In each battery module a steel bridge holds the upper connector. It spans the housing from front to back and needs a support on either long wall, the same part for both.

Datum: the wall's inner face, at the connector's middle, level with the bridge's underside.

- Bridge: 2 mm thick and 38 mm wide; it ends 22.5 mm from the wall. Two M4 x 8 screws, 12 mm to each side of the middle and 30.5 mm from the wall, go in from above. No tool reaches below.
- A frame 5 mm above covers the first 18.5 mm from the wall.
- A locating cup, 18 mm across, hangs 33 mm to one side, its axis 41.5 mm from the wall.
- A terminal cover stands 22.7 mm below the datum.
- Load: if the connector jams while a 37 kg module is lowered, its weight rests on two supports, 0.18 kN each, at the screws.
- Dry, inside a sealed housing.
- Annual need: 60,000.

The support is a simple angle: a 22 mm leg welded to the wall and a shelf that reaches 40 mm inward. The shelf extends 9.5 mm past the screws' axes, and the leg ends above the terminal cover.

A jammed connector sets the thickness. From the screws to the bend's edge is 25.5 mm, so 2.5 mm sheet sees 180 × 25.5 / (44 × 2.5² / 6) = 100 N/mm². In 1.5 mm sheet, with its tighter bend 27.5 mm from the screws, the same sum gives 300 N/mm², and the shelf would bend.

The width of 44 mm leaves 2 mm beside the locating cup. The shape is symmetrical, so one part serves both walls.

Nobody can hold a nut under the shelf, so the threads are in the ledge. In 2.5 mm sheet M4 would have only 3.6 turns. Drawn collars lengthen the thread to 4 mm, or 5.7 turns.

DC01 draws and welds well. One progressive die blanks the part, draws and taps the collars and makes the bend. It is coated with the housing.

CAD program (FreeCAD, mm):

```python
"""Ledge. Welded to a long wall at y = 0; the socket bridge lies on it"""

import math

import FreeCAD as App
import Part
from FreeCAD import Vector

DEPTH = 240
WALL = 1.5
THICK_PLATE = 2.5
COLLAR_L = 4  # M4 thread in thick plate and its drawn collar together
BACK_Y = DEPTH / 2 - WALL
BRIDGE_SCREW_X, BRIDGE_SCREW_Y = 12, 88
LEDGE_W, LEDGE_L, LEDGE_H = 44, 40, 22


def bent_ledge(t):
    """The ledge of a sheet t thick, with an inside radius of t."""
    x = -LEDGE_W / 2
    r = 2 * t  # outside radius, and the distance of the bend's axis from both outer faces
    k = math.sqrt(0.5)

    a = Vector(x, 0, -LEDGE_H)
    b = Vector(x, 0, -r)
    c = Vector(x, -r, 0)
    d = Vector(x, -LEDGE_L, 0)
    e = Vector(x, -LEDGE_L, -t)
    f = Vector(x, -r, -t)
    g = Vector(x, -t, -r)
    h = Vector(x, -t, -LEDGE_H)
    outside = Vector(x, -r + r * k, -r + r * k)
    inside = Vector(x, -r + t * k, -r + t * k)

    section = Part.Wire([
        Part.LineSegment(a, b).toShape(),
        Part.Arc(b, outside, c).toShape(),
        Part.LineSegment(c, d).toShape(),
        Part.LineSegment(d, e).toShape(),
        Part.LineSegment(e, f).toShape(),
        Part.Arc(f, inside, g).toShape(),
        Part.LineSegment(g, h).toShape(),
        Part.LineSegment(h, a).toShape(),
    ])
    return Part.Face(section).extrude(Vector(LEDGE_W, 0, 0))


holes = [(x, BRIDGE_SCREW_Y - BACK_Y) for x in (-BRIDGE_SCREW_X, BRIDGE_SCREW_X)]
collars = [Part.makeCylinder((4 + THICK_PLATE) / 2, COLLAR_L, Vector(x, y, -COLLAR_L)) for x, y in holes]
threads = [Part.makeCylinder(4 / 2, COLLAR_L + 2, Vector(x, y, -COLLAR_L - 1)) for x, y in holes]

part = bent_ledge(THICK_PLATE).multiFuse(collars).removeSplitter()
part = part.cut(threads)

result = part
Part.show(result)
```
